Two angular contact bearings sit in a bored aluminium wall. This part keeps their outer rings clamped while a ball screw turns through it. Take the wall's face and the screw's axis as datum.

- Bearing seat: 26 mm bore. The outer ring's face lies 2 mm below the wall's face and spans 22 to 26 mm in diameter; the inner ring must stay free.
- Screw: 16 mm, turning at 3,000 rpm.
- Wall threads: four M3 on a 26 mm square.
- Thrust of up to 1,080 N pushes the rings out of the wall.
- Two 8 mm buffers at ±15, level with the axis, strike the part at homing speed.
- It lies in a channel 50 mm wide and 20 mm deep below the axis, with 9 mm corners sloped at 45°. It may stand 5 mm above the wall's face.
- Clean indoor air; 500 a year.

Clamping must not depend on how deep the bearings happen to sit. A spigot 2.5 mm long reaches rings that lie 2 mm down, so the plate stays 0.5 mm off the wall and the screws always press on the rings.

The spigot is 25.8 mm across and recessed to 22 mm at its end, so it touches the outer ring only. A 17 mm hole clears the turning screw.

C45 steel suits a plate 3.5 mm thick that bends between screws and spigot. It is milled from flat bar, its clamping face is ground and it is blackened. Four countersunk M3 at 0.6 N m give about 600 / (0.2 × 3) = 1 kN each, 4 kN together against 1,080 N. Their heads leave the face clear for the buffers.

The plate is 38 mm square, which just backs both buffers. With sharp corners it would hit the channel's slopes; a 6 mm radius clears them by about 1 mm.

The model, in CadQuery:

```python
"""Retainer. Z runs along the screw's axis, away from the wall; zero is the plate's underside, 0.5 mm above the wall's face."""

import cadquery as cq


def four_holes(first, second, centre=(0, 0)):
    return [(centre[0] + a * first / 2, centre[1] + b * second / 2) for a, b in ((-1, -1), (1, -1), (1, 1), (-1, 1))]


CLEARANCE = {3: 3.4, 4: 4.5}
SUNK_HEAD = 6.72
LEAD_IN = 0.5  # chamfer on seats and spigots
BEARING_D = 26
BEARING_W = 8
OUTER_RING_BORE = 22
PLATE_T = 12
SHOULDER_BORE, SHOULDER_T = 17, 3
BOX_BACK_T = 9
SEAT_DEEP = PLATE_T + BOX_BACK_T - SHOULDER_T
SHOULDER_X = -SEAT_DEEP + 2 * BEARING_W  # where the screw meets the inner rings
RETAINER_W, RETAINER_T, RETAINER_R = 38, 3.5, 6
RETAINER_GAP = 0.5  # more than the stack can fall short, so the spigot always clamps the outer rings
SPIGOT_D, SPIGOT_L, SPIGOT_RECESS = BEARING_D - 0.2, RETAINER_GAP - SHOULDER_X, 1
RETAINER_PATTERN = (26, 26)

spigot = (
    cq.Workplane("XY")
    .circle(SPIGOT_D / 2)
    .extrude(-SPIGOT_L)
    .faces("<Z")
    .edges()
    .chamfer(LEAD_IN)
)

# the spigot bears on the outer ring only
recess = (
    cq.Workplane("XY", origin=(0, 0, -SPIGOT_L))
    .circle(OUTER_RING_BORE / 2)
    .extrude(SPIGOT_RECESS)
)

retainer = (
    cq.Workplane("XY")
    .rect(RETAINER_W, RETAINER_W)
    .extrude(RETAINER_T)
    .edges("|Z")
    .fillet(RETAINER_R)
    .union(spigot)
    .cut(recess)
    .faces(">Z")
    .workplane(origin=(0, 0, 0))
    .hole(SHOULDER_BORE)
    .pushPoints(four_holes(*RETAINER_PATTERN))
    .cskHole(CLEARANCE[3], SUNK_HEAD, 90)
)

result = retainer
```
